A delivery robot has its main switch, charging socket and brake-release lever behind a low opening at the rear. Design the door for it, opened by hand and without tools. Datum: the middle of the hinge axis, which runs across the robot. The fixed walls on either side have faces at ±90 mm, each with a socket 5.3 mm across and 8 mm deep on the axis. These walls are pushed on from the sides at assembly. Their outer skin is 4 mm behind the axis. Each also holds an 8 × 3 mm magnet, 81 mm from the middle and 89.5 mm up, its face 2 mm ahead of the axis. The cabin's flat underside is 101.5 mm up and ends 30 mm ahead of the axis; from there it curves up to about 107 mm over the door. The controls come no nearer than 16 mm ahead of the axis. Below lies a bumper shelf, 4.8 mm under the axis, that falls 7 degrees to the rear, and the open door should rest on it. Rain and road dirt reach it. Quantity: 40 a year.

Everything here is light, but it needs pins, magnet seats and a flat skin in one piece. Sintered PA12 gives all that without a mould, and it is then smoothed and painted.

The flap is a 3 mm plate, 179 mm wide, which leaves 0.5 mm at each wall. Its lower edge swells into an 8 mm barrel on the hinge axis. Pins of 5 mm stand out 8 mm at both ends and turn in the 5.3 mm sockets. Because the walls are pushed on from the sides, the pins can be solid and no separate hinge rod is needed.

Two 14 mm bosses on the back, 3 mm high, hold 8 × 3 magnets that meet those in the walls. A notch 50 mm wide and 10 mm deep in the upper edge takes a finger. The top ends 1 mm below the level of the cabin's flat underside; as the cabin curves up there, the gap over the flap is about 7 mm. Opened, the flap drops just past level and lies on the sloping shelf.

The model, in FreeCAD:

```python
"""Waist hatch. A flap over the main switch, the charging socket and the brake-release lever.

Drawn in the robot's place: x to its right, y forward, z up. The brief's datum, the middle of the hinge axis, is at (0, -433, 206.5)."""

import math

import FreeCAD as App
import Part
from FreeCAD import Vector

WALL = 3
SEAM = 1
Z_BELLY = 308
TUB_X = 90
WAIST_Y = -437
FLAP_Y = -433
FLAP_Z = 206.5
FLAP_PIN = 5
CATCH_X = 81
CATCH_Z = 296
MAGNET = (8, 3)


def rod(d, start, way, length):
    return Part.makeCylinder(d / 2, length, Vector(*start), Vector(*way))


CATCH_Y = WAIST_Y + WALL + MAGNET[1]  # where the hatch's magnets meet those of the fixed walls

half, top = TUB_X - SEAM / 2, Z_BELLY - SEAM

# the wall and its hinge barrel, in one profile
r = FLAP_Y - WAIST_Y
inner = WAIST_Y + WALL
a = Vector(-half, WAIST_Y, FLAP_Z)
b = Vector(-half, WAIST_Y, top)
c = Vector(-half, inner, top)
d = Vector(-half, inner, FLAP_Z + math.sqrt(r**2 - (inner - FLAP_Y)**2))
profile = Part.Wire([
    Part.LineSegment(a, b).toShape(),
    Part.LineSegment(b, c).toShape(),
    Part.LineSegment(c, d).toShape(),
    Part.Arc(d, Vector(-half, FLAP_Y + r, FLAP_Z), a).toShape(),
])
hatch = Part.Face(profile).extrude(Vector(2 * half, 0, 0))

hatch = hatch.fuse(rod(FLAP_PIN, (-half - 8, FLAP_Y, FLAP_Z), (1, 0, 0), 2 * half + 16))
for s in (1, -1):
    hatch = hatch.fuse(rod(14, (s * CATCH_X, CATCH_Y, CATCH_Z), (0, -1, 0), MAGNET[1]))
    hatch = hatch.cut(rod(MAGNET[0] + 0.2, (s * CATCH_X, CATCH_Y, CATCH_Z), (0, -1, 0), MAGNET[1]))

# finger notch: a slot 50 x 20, centred on the top edge
x, h = 15, 10
slot = Part.Wire([
    Part.LineSegment(Vector(-x, WAIST_Y, top - h), Vector(x, WAIST_Y, top - h)).toShape(),
    Part.Arc(Vector(x, WAIST_Y, top - h), Vector(x + h, WAIST_Y, top), Vector(x, WAIST_Y, top + h)).toShape(),
    Part.LineSegment(Vector(x, WAIST_Y, top + h), Vector(-x, WAIST_Y, top + h)).toShape(),
    Part.Arc(Vector(-x, WAIST_Y, top + h), Vector(-x - h, WAIST_Y, top), Vector(-x, WAIST_Y, top - h)).toShape(),
])
hatch = hatch.cut(Part.Face(slot).extrude(Vector(0, WALL, 0)))

result = hatch.removeSplitter()
Part.show(result)
```
